- Sloping front cover of a floor robot, over the grinding motor.
- Datum: the brow, the line where the slope meets the level front roof. The cover falls forward from it at 35.5°.
- The level roof panel, 2 mm thick, begins 29 mm behind the brow. The two must look like one surface.
- The side skins' outer faces are 900 mm apart and end 668 mm down the slope. Each has a flange under the cover that reaches in to 420 mm from the centre line.
- M5 threads in these flanges at 45, 335 and 625 mm down the slope, 432 mm either side of the centre line.
- Nothing supports the lower edge between the flanges, and people put their hands on it.
- Must come off for work on the motor. 150 a year.

One sheet of 2 mm DC01 covers the full 900 mm width and 670 mm of slope, with two folds.

At the brow it bends through 35.5° into a level strip 28 mm long. The strip ends 1 mm before the roof panel, so the seam lies on the flat and the visible edge is a smooth bend.

The lower edge spans more than 800 mm unsupported. A lip turned down 28 mm below the underside stiffens it and gives hands a rounded edge. The lip stops 416 mm from the centre line, 4 mm short of the side flanges, and 2 mm relief cuts at its ends keep the bend from tearing the sheet.

Six 5.5 mm holes match the M5 threads, so the cover lifts off once those screws are out. It is laser cut, folded on the brake and powder coated.

The part in CadQuery (millimetres):

```python
"""Hood, drawn with its slope level: the brow is at x = 0, the slope runs down toward -x, and its outer face is at z = 2."""

import math
import cadquery as cq

HALF = 450
T = 2  # sheet thickness; the inner bend radius is one thickness
FOLD = 2 * T
HOOD_SLOPE = 35.5
HOOD_LENGTH = 670
HOOD_LIP = 28
NOSE_HALF = 416
HOOD_SCREWS = [(s, y) for s in (45, 335, 625) for y in (-432, 432)]

short = FOLD * math.tan(math.radians(HOOD_SLOPE / 2))
sin, cos = math.sin(math.radians(HOOD_SLOPE)), math.cos(math.radians(HOOD_SLOPE))

# the sheet and its brow flange, in section
sheet = (
    cq.Workplane("XZ")
    .moveTo(-HOOD_LENGTH, 0)
    .lineTo(-HOOD_LENGTH, T)
    .lineTo(-short, T)
    .tangentArcPoint((-short + FOLD * sin, -T + FOLD * cos), relative=False)
    .lineTo(HOOD_LIP * cos, T - HOOD_LIP * sin)
    .lineTo(HOOD_LIP * cos - T * sin, T - HOOD_LIP * sin - T * cos)
    .lineTo(-short + T * sin, -T + T * cos)
    .tangentArcPoint((-short, 0), relative=False)
    .close()
    .extrude(HALF, both=True)
    .edges("|Z")
    .fillet(5)
)

# room for the nose flange, with a relief slot at each end
sheet = (
    sheet.copyWorkplane(cq.Workplane("XY"))
    .pushPoints([(-HOOD_LENGTH, 0)])
    .rect(2 * FOLD, 2 * NOSE_HALF)
    .cutThruAll()
    .copyWorkplane(cq.Workplane("XY"))
    .pushPoints([(-HOOD_LENGTH, s * (NOSE_HALF + T / 2)) for s in (-1, 1)])
    .rect(4 * FOLD, T)
    .cutThruAll()
)

# stiffens the nose and rounds its edge
nose = (
    cq.Workplane("XZ")
    .moveTo(T - HOOD_LENGTH, -HOOD_LIP)
    .lineTo(-HOOD_LENGTH, -HOOD_LIP)
    .lineTo(-HOOD_LENGTH, -T)
    .tangentArcPoint((FOLD - HOOD_LENGTH, T), relative=False)
    .lineTo(2 * FOLD - HOOD_LENGTH, T)
    .lineTo(2 * FOLD - HOOD_LENGTH, 0)
    .lineTo(FOLD - HOOD_LENGTH, 0)
    .tangentArcPoint((T - HOOD_LENGTH, -T), relative=False)
    .close()
    .extrude(NOSE_HALF, both=True)
)

screws = (
    cq.Workplane("XY")
    .pushPoints([(-s, y) for s, y in HOOD_SCREWS])
    .circle(5.5 / 2)
    .extrude(T)
)

result = sheet.union(nose).cut(screws)
```
